Frame and cylinder of a small air gripper. Datum: centre of the front face; x rearward, y through the thickness, z across the width.
- Piston, 20 mm: it and its stops fill x = 26 to 44.4. Air at 7 bar, M5 fittings.
- Rod, 7.94 mm, with an 8 × 11 × 2.5 seal. Its head, 10 mm thick in y, runs between x = 0.5 and 12.5.
- Two levers, 10.7 mm wide, on 3.97 mm shafts along y at x = 6, z = ±13; 174 N each. An M3 × 3 set screw from the front holds each shaft, at (y, z) (9.5, 13) and (−9.5, −13).
- Finger guide in front: four M3 at y ±10.2, z ±18; 2.5 mm dowels at y ±9.5, z 0.
- Rear plug, 19.95 stepping to 20.95 mm, ending at x = 48.8, with a 21 mm circlip; behind it a 21 mm boss, just under 3 mm high.
- M5 mounting: x 23.8, z ±15; x 17.8, y ±9.3; rear (y, z) (−8.4, 16) and (8.4, −16), with a 4 mm dowel at (8.4, 16).
- Cylinder switches along x: 4 mm round; T-slot, 6.2 mm wide.
- 10,000 a year.

The switches need undercut grooves along the whole length. At 10,000 a year an extrusion die gives them at little extra cost, so the body is sawn from its own 6063-T6 profile, then machined and hard anodised as a running surface.

The section is 27.6 × 42 mm. The round grooves leave 1.6 mm beside the cylinder, where 7 bar makes a hoop stress of 0.7 × 10 / 1.6 = 4.4 MPa. Plug, circlip and boss set the length at 52.8 mm.

A slot 11 mm wide and 13.5 mm deep gives each lever 0.15 mm a side and clears the rod's head by 1 mm. The wall behind it, up to x = 26, holds the seal groove and 7.4 mm of plain rod bearing. The cylinder's mouth opens through a 30 degree cone, so the plug's seal isn't cut on the way in.

Both ports enter from one narrow side, beside the T-slot. Each reaches its chamber through a 1.2 mm drilling, which restrains the piston's speed.

CAD program (build123d, mm):

```python
"""Body."""

import math
from build123d import *

STROKE = 5  # of the piston, and of each finger
PRESS = 0.02  # a bought pin's hole is reamed this much under
LEAD_IN = 0.3
SEAL_LEAD, SEAL_LEAD_ANGLE = 0.5, 30  # the cone at a mouth that a seal passes
SEAL_LEAD_L = SEAL_LEAD / math.tan(math.radians(SEAL_LEAD_ANGLE))
DRILL_POINT = 140
REAM_STOCK = 0.2  # on the diameter
REAM_RUN_OUT = 1
PITCH = {3: 0.5, 4: 0.7, 5: 0.8}  # ISO 261 coarse
TAP_RUN_OUT = 3  # pitches drilled beyond a blind thread
BODY_L, BODY_T, BODY_W = 52.8, 27.6, 42
BODY_CORNER = 0.5
PROFILE_R = 0.3
CHANNEL_MOUTH, CHANNEL_LIP, CHANNEL_W, CHANNEL_DEPTH = 5.5, 4, 6.4, 8.5
GROOVE_D, GROOVE_MOUTH, GROOVE_SINK, GROOVE_PITCH = 4.1, 3.2, 2, 13.6  # C-slots for 4 mm round cylinder switches
LAND_SINK = 0.4
SLOT_W, SLOT_DEPTH = 11, 13.5
SHAFT_D, SHAFT_X, SHAFT_Z = 4, 6, 13
MOUNT_THREAD = 5
FACE_HOLE_X, FACE_HOLE_PITCH = BODY_L - 29, 30
SIDE_HOLE_X, SIDE_HOLE_PITCH = BODY_L - 35, 18.6
SIDE_HOLE_DEPTH = 8
REAR_HOLE_Y, REAR_HOLE_Z, REAR_HOLE_DEPTH = 8.4, 16, 10
LOCATOR_D, LOCATOR_DEPTH = 4, 4  # 4 H9, for the wrist's dowel
PORT_THREAD, PORT_DEPTH, PORT_Y = 5, 5.5, 7.5  # M5 x 0.8 air ports
OPEN_PORT_X, CLOSE_PORT_X = BODY_L - 10, BODY_L - 23
AIRWAY_D, AIRWAY_DEPTH = 1.2, 15.2  # narrow, to limit the piston's speed
BORE_D = 20
RECESS_D, RECESS_DEPTH = 21, 3  # 21 H9 centring recess
CAP_FLOAT = 0.2  # between seat and circlip, so that the ring always finds its groove
CLIP_GROOVE_D, CLIP_GROOVE_W = 22, 1.1  # DIN 472, bore 21
ROD_D = 8
GLAND_X, GLAND_D, GLAND_W = 15.5, 11, 2.8  # rod seal groove
BOLT_THREAD, BOLT_Y, BOLT_Z = 3, 10.2, 18
BOLT_HOLE_DEPTH = 8
DOWEL_D, DOWEL_L, DOWEL_Y, DOWEL_PROUD = 2.5, 10, 9.5, 3.5  # ISO 8734
SET_THREAD = 3
SET_Y = 9.5
SET_HOLE_DEPTH = 5.5
ROD_L = 30.5
ROD_NOSE = 3
BUMPER_T = 2
POCKET_DEPTH = 1.5
BUMPER_PROUD = BUMPER_T - POCKET_DEPTH
PISTON_L = 8.2
ROD_SEAT_DEPTH = 4.5
HOLDER_FLANGE_T = 1.1
HOLDER_HUB_L = 3.1
CAP_L = 4.4
CAP_RIM_L = 0.5
CAP_SPIGOT_L = CAP_L - CAP_RIM_L - SEAL_LEAD_L
CROSS_PIN_X = SHAFT_X + STROKE / 2
ROD_X = CROSS_PIN_X - ROD_NOSE
PISTON_X = ROD_X + ROD_L - ROD_SEAT_DEPTH
BORE_FLOOR_X = PISTON_X - BUMPER_PROUD - STROKE
MAGNET_X = PISTON_X + PISTON_L
HOLDER_BACK_X = MAGNET_X + HOLDER_HUB_L + HOLDER_FLANGE_T
CAP_X = HOLDER_BACK_X + BUMPER_PROUD  # piston or air holds the cap against the circlip
CAP_SEAT_X = CAP_X + CAP_SPIGOT_L - CAP_FLOAT
CLIP_GROOVE_X = BODY_L - RECESS_DEPTH - CLIP_GROOVE_W
BOTH = (1, -1)
BOLT_SPOTS = [(a * BOLT_Y, b * BOLT_Z) for a in BOTH for b in (a, -a)]  # y, z
DOWEL_SPOTS = [(a * DOWEL_Y, 0) for a in BOTH]  # y, z
SET_SPOTS = [(a * SET_Y, a * SHAFT_Z) for a in BOTH]  # y, z
REAR_SPOTS = [(-a * REAR_HOLE_Y, a * REAR_HOLE_Z) for a in BOTH]  # y, z
LOCATOR_SPOT = (REAR_HOLE_Y, REAR_HOLE_Z)  # y, z
SHAFT_SPOTS = [(SHAFT_X, a * SHAFT_Z) for a in BOTH]  # x, z
FACE_SPOTS = [(FACE_HOLE_X, a * FACE_HOLE_PITCH / 2) for a in BOTH]  # x, z
SIDE_SPOTS = [(SIDE_HOLE_X, a * SIDE_HOLE_PITCH / 2) for a in BOTH]  # x, y
PORT_SPOTS = [(OPEN_PORT_X, -PORT_Y), (CLOSE_PORT_X, PORT_Y)]  # x, y
DOWN = (Align.CENTER, Align.CENTER, Align.MAX)


def point_length(d):
    return d / 2 / math.tan(math.radians(DRILL_POINT / 2))


def ream_drill(d):
    return round(d - REAM_STOCK, 1)


def tap_drill(thread):
    return thread - PITCH[thread]


def tap_drill_depth(thread, depth):
    return depth + TAP_RUN_OUT * PITCH[thread]


def mouths(points, outward):
    """Places for holes in a face that looks along outward."""
    return Locations(*[Plane(point, z_dir=outward).location for point in points])


def lead_in(d, size=LEAD_IN):
    Cone(d / 2, d / 2 + size, size, align=DOWN, mode=Mode.SUBTRACT)


def drilled_hole(d, depth):
    point = Solid.make_cone(d / 2, 0, point_length(d), Plane((0, 0, -depth), z_dir=(0, 0, -1)))
    Cylinder(d / 2, depth, align=DOWN, mode=Mode.SUBTRACT)
    add(point, mode=Mode.SUBTRACT)


def chamfered_hole(d, depth):
    Cylinder(d / 2, depth, align=DOWN, mode=Mode.SUBTRACT)
    lead_in(d)


def tapped_hole(thread, depth):
    chamfered_hole(thread, depth)
    drilled_hole(tap_drill(thread), tap_drill_depth(thread, depth))


def reamed_hole(d, depth):
    chamfered_hole(d, depth)
    drilled_hole(ream_drill(d), depth + REAM_RUN_OUT)


def switch_grooves():
    """What the extrusion die leaves out of the body's rectangle, in y and z."""
    flare = (CHANNEL_W - CHANNEL_MOUTH) / 2
    lip, floor = BODY_W / 2 - CHANNEL_LIP, BODY_W / 2 - CHANNEL_DEPTH
    with BuildSketch() as grooves:
        Polygon((0, floor), (CHANNEL_W / 2, floor), (CHANNEL_W / 2, lip - flare), (CHANNEL_MOUTH / 2, lip), (CHANNEL_MOUTH / 2, BODY_W / 2), (0, BODY_W / 2), align=None)
        with Locations((BODY_T / 2 - GROOVE_SINK, GROOVE_PITCH / 2)):
            Circle(GROOVE_D / 2)
            Rectangle(2 * GROOVE_SINK, GROOVE_MOUTH, align=(Align.MIN, Align.CENTER))
        with Locations((BODY_T / 2, 0)):
            Rectangle(2 * LAND_SINK, GROOVE_PITCH)
        mirror(about=Plane.YZ)
        mirror(about=Plane.XZ)  # the underside has the same channel
    return grooves.sketch


def body_section():
    """The extruded profile, in y and z."""
    with BuildSketch() as section:
        RectangleRounded(BODY_T, BODY_W, BODY_CORNER)
        add(switch_grooves(), mode=Mode.SUBTRACT)
        channel = [v for v in section.vertices() if abs(v.X) < CHANNEL_W and min(abs(abs(v.Y) - h) for h in (BODY_W / 2, BODY_W / 2 - CHANNEL_DEPTH)) < 1e-4]
        lips = [v for v in section.vertices() if abs(v.Y) < GROOVE_PITCH and abs(v.X) > BODY_T / 2 - LAND_SINK - 1e-4]
        fillet(channel + lips, PROFILE_R)
    return section.sketch


with BuildPart() as envelope:
    with BuildSketch(Plane.YZ):
        RectangleRounded(BODY_T, BODY_W, BODY_CORNER)
    extrude(amount=BODY_L)
    chamfer(envelope.edges().group_by(Axis.X)[-1], LEAD_IN)
with BuildPart() as body:
    with BuildSketch(Plane.YZ):
        add(body_section())
    extrude(amount=BODY_L)
    add(envelope.part, mode=Mode.INTERSECT)
    Box(2 * SLOT_DEPTH, SLOT_W, BODY_W, mode=Mode.SUBTRACT)  # lever slot
    with BuildSketch():  # rod bearing, seal groove, cylinder, cap seat, circlip groove, centring recess
        rod, gland, bore, recess, clip = ROD_D / 2, GLAND_D / 2, BORE_D / 2, RECESS_D / 2, CLIP_GROOVE_D / 2
        with BuildLine():
            Polyline((SLOT_DEPTH, 0), (SLOT_DEPTH, rod + SEAL_LEAD), (SLOT_DEPTH + SEAL_LEAD_L, rod),
                     (GLAND_X, rod), (GLAND_X, gland), (GLAND_X + GLAND_W, gland), (GLAND_X + GLAND_W, rod),
                     (BORE_FLOOR_X - LEAD_IN, rod), (BORE_FLOOR_X, rod + LEAD_IN), (BORE_FLOOR_X, bore), (CAP_SEAT_X, bore), (CAP_SEAT_X + SEAL_LEAD_L, recess),
                     (CLIP_GROOVE_X, recess), (CLIP_GROOVE_X, clip), (CLIP_GROOVE_X + CLIP_GROOVE_W, clip), (CLIP_GROOVE_X + CLIP_GROOVE_W, recess),
                     (BODY_L - LEAD_IN, recess), (BODY_L, recess + LEAD_IN), (BODY_L, 0), close=True)
        make_face()
    revolve(axis=Axis.X, mode=Mode.SUBTRACT)
    for side in BOTH:
        with mouths([(x, side * BODY_T / 2, z) for x, z in SHAFT_SPOTS], (0, side, 0)):
            chamfered_hole(SHAFT_D, BODY_T / 2)
        with mouths([(x, side * BODY_T / 2, z) for x, z in FACE_SPOTS], (0, side, 0)):
            chamfered_hole(MOUNT_THREAD, (BODY_T - CHANNEL_MOUTH) / 2 + LEAD_IN)
        with mouths([(x, y, side * BODY_W / 2) for x, y in SIDE_SPOTS], (0, 0, side)):
            tapped_hole(MOUNT_THREAD, SIDE_HOLE_DEPTH)
    with mouths([(x, y, -BODY_W / 2) for x, y in PORT_SPOTS], (0, 0, -1)):
        tapped_hole(PORT_THREAD, PORT_DEPTH)
        drilled_hole(AIRWAY_D, AIRWAY_DEPTH)
    with mouths([(BODY_L, *spot) for spot in REAR_SPOTS], (1, 0, 0)):
        tapped_hole(MOUNT_THREAD, REAR_HOLE_DEPTH)
    with mouths([(BODY_L, *LOCATOR_SPOT)], (1, 0, 0)):
        reamed_hole(LOCATOR_D, LOCATOR_DEPTH)
    with mouths([(0, *spot) for spot in BOLT_SPOTS], (-1, 0, 0)):
        tapped_hole(BOLT_THREAD, BOLT_HOLE_DEPTH)
    with mouths([(0, *spot) for spot in DOWEL_SPOTS], (-1, 0, 0)):
        reamed_hole(DOWEL_D - PRESS, DOWEL_L - DOWEL_PROUD)
    with mouths([(0, *spot) for spot in SET_SPOTS], (-1, 0, 0)):
        chamfered_hole(SET_THREAD, SET_HOLE_DEPTH)

result = body.part
```
